Design the fixed knife that a pair of turning blades grips in a 125 A switch. It carries current on to a flat terminal. Distances are in mm, behind and above the rotor axis.

- Blades: they swing 45° about the axis and in On lie along a line 45° up and back. Their tips reach radius 21.5. At rest they stand 3.4 apart, sprung together, and each can lift 0.7.
- Rotor body: radius 17.25; must turn freely.
- Terminal: plate 3 thick, 10.5 to 13.5 behind the axis, facing front. A slot in it, 4.1 wide, runs from 36 to 47 above the axis. The joint must be permanent.
- Housing: back wall 25.5 behind the axis, up to height 21.
- Fault: 14 kA peak through the knife.
- Life: 8,000 operations, greased.
- The presses take copper up to 4 thick.
- Make 120,000 a year.

The blades pinch this part from both sides, so it is a flat plate in their plane of swing. I blank it from 4 mm copper ETP, the most the presses take, weld it into the terminal by laser and then silver it.

The knife points at the rotor axis and stops at radius 18 mm, 0.75 mm clear of the rotor. That gives the blades 3.5 mm of overlap. It is 10 mm wide and tapers to 6 mm only under the blades, where current is already leaving it.

A square 4 mm edge would jam against blades 3.4 mm apart. Bevels of 15° thin both flanks to 2.8 mm, so the blades ride up and each lifts 0.3 mm. Where the taper starts, the bevels leave about 37 mm², and 125 / 37 = 3.4 A/mm².

From the knife a 10.7 mm wide stem rises behind the terminal. A 10 mm high tail passes through the terminal's slot to its front face, for welding along both sides.

The model, in CadQuery:

```python
"""Fixed contact. X is depth, forward from a plane 32.5 behind the rotor axis; Y is height above that axis; Z counts from the plate's middle."""

from math import cos, radians, sin, tan
import cadquery as cq

SHAFT_DEPTH = 32.5
BAR = 3
TERMINAL_BACK = 19
TERMINAL_FOOT = 36
TENON = 10
THROW = 45
KNIFE, KNIFE_WIDTH, KNIFE_TIP, KNIFE_R = 4, 10, 6, 18  # 40 mm2; it tapers only under the blades
KNIFE_BACK, KNIFE_SIDE = 7.5, 14.3
BEVEL, BEVEL_ANGLE, BEVEL_RUN_OUT = 0.6, 15, 4
BLADE_R = 21.5


def about_x(points):
    return [*points, *[(x, -y) for x, y in reversed(points)]]


def knife(angle):
    """The four corners of the tapered end of a fixed knife that points at the shaft."""
    c, s = cos(radians(angle)), sin(radians(angle))
    corners = about_x([(BLADE_R, KNIFE_WIDTH / 2), (KNIFE_R, KNIFE_TIP / 2)])
    return [(SHAFT_DEPTH + x * c - y * s, x * s + y * c) for x, y in corners]


def knife_outline(angle, first, last):
    """The knife, with its two edges drawn on to the depths first and last."""
    tip = knife(angle)
    before, after = ((depth, y + abs(depth - x)) for depth, (x, y) in ((first, tip[0]), (last, tip[3])))
    return [before, *tip, after]


def knife_flanks(angle):
    """The two edges that the blades ride over, with their run-out; the metal lies to their left."""
    tip = [cq.Vector(x, y, 0) for x, y in knife(angle)]
    return [(a - (b - a).normalized() * BEVEL_RUN_OUT, b + (b - a).normalized() * BEVEL_RUN_OUT) for a, b in (tip[:2], tip[2:])]


def bevel_knife(body, angle):
    edge, slope = KNIFE / 2 - BEVEL, tan(radians(BEVEL_ANGLE))
    wedge = [(-1, edge - slope), (KNIFE, edge + KNIFE * slope), (-1, KNIFE)]
    for start, end in knife_flanks(angle):
        along = end - start
        plane = cq.Plane(origin=start, xDir=cq.Vector(0, 0, 1).cross(along), normal=along)
        for side in (1, -1):
            points = [(x, side * y) for x, y in wedge]
            body = body.cut(cq.Workplane(plane).polyline(points).close().extrude(along.Length))
    return body


bevelled = True

front, top = SHAFT_DEPTH - KNIFE_SIDE, TERMINAL_FOOT + TENON
contact = (
    cq.Workplane("XY")
    .polyline([*knife_outline(180 - THROW, KNIFE_BACK, front), (front, TERMINAL_FOOT), (TERMINAL_BACK + BAR, TERMINAL_FOOT),
               (TERMINAL_BACK + BAR, top), (KNIFE_BACK, top)])
    .close()
    .extrude(KNIFE / 2, both=True)
    .edges("|Z")
    .fillet(1)
)
if bevelled:
    contact = bevel_knife(contact, 180 - THROW)

result = contact
```
